The door of a vacuum oven is a pan of 1.5 mm steel sheet. Behind its face, left and right, it needs a stiffener that carries the springs of a floating glass pane and, at the left, the latch.

From the door's centre:

- Springs: 18 mm across, on M6 studs that are welded on, 273 mm to the side and 273 mm up and down. Each pushes forward with 75 N, and with 104 N when the pane is lifted furthest.
- Latch, left side only: a 12 mm spindle passes through at mid-height, 298 mm to the side. Its housing, 30 mm across, is welded on behind. The latch holds the door against the springs there.
- Free room: from 210 to 327 mm sideways, and 315 mm up and down. The springs need their seats no more than 5 mm behind the door's face.
- Dry, outside the chamber, but warmed by the hot pane.

Two per door, so 2,000 a year. One design for both sides is preferred.

At the left, the springs push at both ends and the latch holds the middle, so the stiffener is a beam in bending. Only 3.5 mm of depth is free behind the 1.5 mm face, which rules out a folded section under the springs. I use a flat strip, 3 mm thick.

Alone it would fail: 104 x 273 over (80 - 14) x 3²/6 is 287 MPa at the spindle's hole, more than DC01 can be relied on to bear. Welded to the face, the two act as 4.5 mm of steel, and the same sum gives 127 MPa. The door's folded side, close by, helps further. DC01 welds readily to the pan and is powder-coated with it.

The strip is 80 mm wide and 600 mm long, centred 283 mm from the door's middle. That puts studs and latch housing fully on it, with 27 mm beyond each stud. The corners are R5.

The 14 mm hole clears the spindle by 1 mm all round and lies 15 mm off the strip's middle. Both sides use the same laser-cut piece; on the hinge side the hole stays empty.

The model, in FreeCAD:

```python
"""Door rail, seen from the front: x to the right, y up.

The origin is the strip's middle, 283 mm to the side of the door's centre.
The springs sit on z = 0; z = 3 lies against the door's sheet.
XC (the door's centre) and XH (the spindle) are measured from the oven's middle.
"""

import FreeCAD as App
import Part
from FreeCAD import Vector

W = 810
DOOR_W = 660
XC = (W - DOOR_W) / 2
DOOR_RAIL, DOOR_RAIL_X = (80, 600, 3), 283
XH = -223
SPINDLE_D = 12


def plate(w, h, t, r, holes=(), d=0):
    """A flat plate on z = 0, with round corners and like holes."""
    part = Part.makeBox(w, h, t, Vector(-w / 2, -h / 2, 0))
    corners = [e for e in part.Edges if abs(e.CenterOfMass.z - t / 2) < 1e-3]
    part = part.makeFillet(r, corners)
    for x, y in holes:
        part = part.cut(Part.makeCylinder(d / 2, t + 2, Vector(x, y, -1)))
    return part


result = plate(*DOOR_RAIL, 5, [(XH - XC + DOOR_RAIL_X, 0)], SPINDLE_D + 2)
Part.show(result)
```
